One gear in a toy car's drive only bridges a distance: it takes motion from one gear and hands it to the next.

Measured from the inner wall of the gearbox, along a fixed 2 mm steel pin:
- The opposite wall is at 8.4 mm.
- Driving gear: PA6, 12 teeth, 14.55 mm away, with teeth from about 3 to 8.2 mm.
- Driven gear: PA6, 26 teeth, 18.05 mm away, with teeth from 4.3 to 7.3 mm.
- Both have module 0.5, 20° and a profile shift of +0.3. The centres include 0.05 mm of play.
- A larger wheel turns with the driving gear, from 1.15 to 3.65 mm. Its tips pass 2.6 mm from the pin's axis.

The gear runs at about 120 rpm and passes up to 0.7 N at the teeth. It must turn freely with little grease. 100,000 a year, at low cost.

Both centre distances are met by 46 teeth with a shift of -0.3. Since both neighbours are PA6, I choose acetal: it slides well on nylon and on the steel pin. Injection moulding gives teeth, web and bore in one shot.

The passing wheel decides the hub. Its tips come within 2.6 mm of the axis, so the hub is 4.4 mm in diameter at its ends. With its draft it still clears the tips by almost 0.4 mm.

The teeth are 2.5 mm wide, from 4.55 to 7.05 mm, inside the bands of both neighbours. A 1.3 mm web carries the rim. The hub is far longer than the rim, 8 mm in all, which keeps the gear upright on its pin. It leaves 0.2 mm to each wall at the top of the box. A bore of 2.15 mm gives 0.15 mm of running play, with a lead-in at each mouth for the pin.

CAD program (CadQuery, mm):

```python
"""Idler. The gearbox's inner wall is at z = 0, and distances from it run toward -Z."""

import cadquery as cq
from math import acos, cos, pi, radians, sin, tan

round_draft = 0.8
lead_in = 0.3
shaft_d = 2
running_play = 0.15
module = 0.5
pressure_angle = 20
shift = 0.3
backlash = 0.04
long_tooth = 0.15  # more addendum on the large gears keeps the contact ratio over 1 when the seats are slack
dedendum = 1.4  # the small gears' roots are deeper by long_tooth, so that every tip clears by 0.25
idler_teeth = 46
gear_face = 2.5
gear_web = 1.3
gear_rim = 1.3
gear_hub_d = 4.4
bearing_wall = 1
bearing_xs = (-1.6, -11)
gear_room = bearing_xs[0] - bearing_xs[1] - bearing_wall
hub_top, hub_bottom = -0.2, 0.2 - gear_room  # places along the gears' shafts
second_mesh_z = -5.8


def slope(angle):
    return tan(radians(angle))


def turned(profile):
    """A round feature about the Z axis, from (diameter, z) pairs."""
    points = [(0, profile[0][1]), *[(d / 2, z) for d, z in profile], (0, profile[-1][1])]
    return cq.Workplane("XZ").polyline(points).close().revolve(360, (0, 0, 0), (0, 1, 0))


def opened(d, length):
    """A diameter after a length of draft."""
    return d + 2 * length * slope(round_draft)


def bore(d, low, high):
    """A through hole with a lead-in at both mouths."""
    return turned([(d + 2 * lead_in, low), (d, low + lead_in), (d, high - lead_in), (d + 2 * lead_in, high)])


def root_radius(teeth, shifted):
    return module * (teeth / 2 - dedendum + shifted - (long_tooth if shifted > 0 else 0))


def gear_outline(teeth, shifted, z):
    """Involute teeth at height z, with a tooth on +X."""
    alpha = radians(pressure_angle)
    pitch = module * teeth / 2
    base, root, tip = pitch * cos(alpha), root_radius(teeth, shifted), pitch + module * (1 + shifted + (long_tooth if shifted < 0 else 0))
    involute = lambda r: tan(acos(base / r)) - acos(base / r)
    half = lambda r: (module * (pi / 2 + 2 * shifted * tan(alpha)) - backlash) / (2 * pitch) + involute(pitch) - involute(max(r, base))
    start = max(base, root)
    flank = start + 0.4 * (tip - start)
    polar = lambda r, a: (r * cos(a), r * sin(a))
    step = 2 * pi / teeth
    outline = cq.Workplane("XY", origin=(0, 0, z)).moveTo(*polar(root, -half(root)))
    for k in range(teeth):
        middle = k * step
        if root < base:
            outline = outline.lineTo(*polar(base, middle - half(base)))
        outline = (
            outline
            .threePointArc(polar(flank, middle - half(flank)), polar(tip, middle - half(tip)))
            .threePointArc(polar(tip, middle), polar(tip, middle + half(tip)))
            .threePointArc(polar(flank, middle + half(flank)), polar(start, middle + half(start)))
        )
        if root < base:
            outline = outline.lineTo(*polar(root, middle + half(root)))
        outline = outline.threePointArc(polar(root, middle + step / 2), polar(root, middle + step - half(root)))
    return outline.close()


def webbed_gear(teeth, shifted, low, high):
    """A toothed rim on a thin web, from height low to high."""
    inner = root_radius(teeth, shifted) - gear_rim
    gear = gear_outline(teeth, shifted, low).extrude(high - low)
    for face, way in ((low, 1), (high, -1)):
        recess = cq.Workplane("XY", origin=(0, 0, face)).circle(inner).extrude(way * (high - low - gear_web) / 2)
        gear = gear.cut(recess)
    return gear


def gear_hub(low, middle, high):
    return turned([(gear_hub_d, low), (opened(gear_hub_d, max(high - middle, middle - low)), middle), (gear_hub_d, high)])


result = (
    webbed_gear(idler_teeth, -shift, second_mesh_z - gear_face / 2, second_mesh_z + gear_face / 2)
    .union(gear_hub(hub_bottom, second_mesh_z, hub_top))
    .cut(bore(shaft_d + running_play, hub_bottom, hub_top))
)
```
